Inside a robot's outer arm, a cable bundle ends its free loop and must be held there, so that twist never reaches the plugs. The holder also has to brace the two sheet legs between which it sits.

z = 0 is the seat of the clips; x and y start midway between the legs. The legs' inner faces stand at y = ±38, each with 4.5 mm holes at x = ±12, z = −13, reached from outside. Two bought P-clips sit on top, with M4 screws at (−12, 9) and (4, 9), put in from above. A motor's round end, 56 mm across and centred at x = −41, lies at z = −7 and must stay clear.

The load is the bundle's light pull and twist, reversing with every elbow move. The bracket arrives already clipped to the harness, so no loose nuts. 800 a year.

An inverted U does both jobs: its top carries the clips and its sides tie the legs together. It is laser-cut from 1.5 mm DC01, folded twice and zinc plated.

The bridge is 76 mm wide over its sides, so these lie flat on the legs' inner faces. It is 42 mm long, which takes both clips side by side. The sides reach down 21 mm, 8 mm past their screws, and their free corners are rounded to 3 mm for the cables' sake.

All six screw points are 5.4 mm holes for pressed-in M4 nuts. The fitter holds bracket and harness with one hand and drives screws from outside with the other.

Two screws on each side, 24 mm apart, stop the bracket from tilting as the bundle pulls along x, above them. Its twist goes into the two legs, 76 mm apart. The top sheet's underside stays 5.5 mm above the motor. The nut at (−12, 9) hangs 2 mm lower, partly over the motor, and leaves 3.5 mm. The clip screws may be 8 mm long at most: their ends then pass less than 1 mm above the motor as the bracket slides in over it.

The part in CadQuery (millimetres):

```python
"""Harness bracket."""

import cadquery as cq

CLINCH_HOLE = 5.4

SHEET_T, SHEET_R = 1.5, 1.5
LEG_Y = 38
CLAMP_HALF = 21
CLAMP_SIDE = 21
CLAMP_SCREW = (12, 13)
P_CLIPS = [(-12, 24), (4, 24)]  # on the bracket

P_CLIP_SCREW = 15
P_CLIP_SCREWS = [(x, y - P_CLIP_SCREW) for x, y in P_CLIPS]
CLAMP_CORNER = 3

t, r, y = SHEET_T, SHEET_R, LEG_Y

inside = (
    cq.Workplane("XY", origin=(0, 0, -CLAMP_SIDE))
    .box(2 * CLAMP_HALF, 2 * (y - t), CLAMP_SIDE - t, centered=(True, True, False))
    .edges("|X and >Z")
    .fillet(r)
)
p_clip_holes = cq.Workplane("XY").pushPoints(P_CLIP_SCREWS).circle(CLINCH_HOLE / 2).extrude(-t)
clamp_holes = (
    cq.Workplane("XZ")
    .pushPoints([(side * CLAMP_SCREW[0], -CLAMP_SCREW[1]) for side in (-1, 1)])
    .circle(CLINCH_HOLE / 2)
    .extrude(y, both=True)
)

bracket = (
    cq.Workplane("XY", origin=(0, 0, -CLAMP_SIDE))
    .box(2 * CLAMP_HALF, 2 * y, CLAMP_SIDE, centered=(True, True, False))
    .edges("|X and >Z")
    .fillet(r + t)
    .cut(inside)
    .edges("|Y and <Z")
    .fillet(CLAMP_CORNER)
    .cut(p_clip_holes)
    .cut(clamp_holes)
)

result = bracket
```
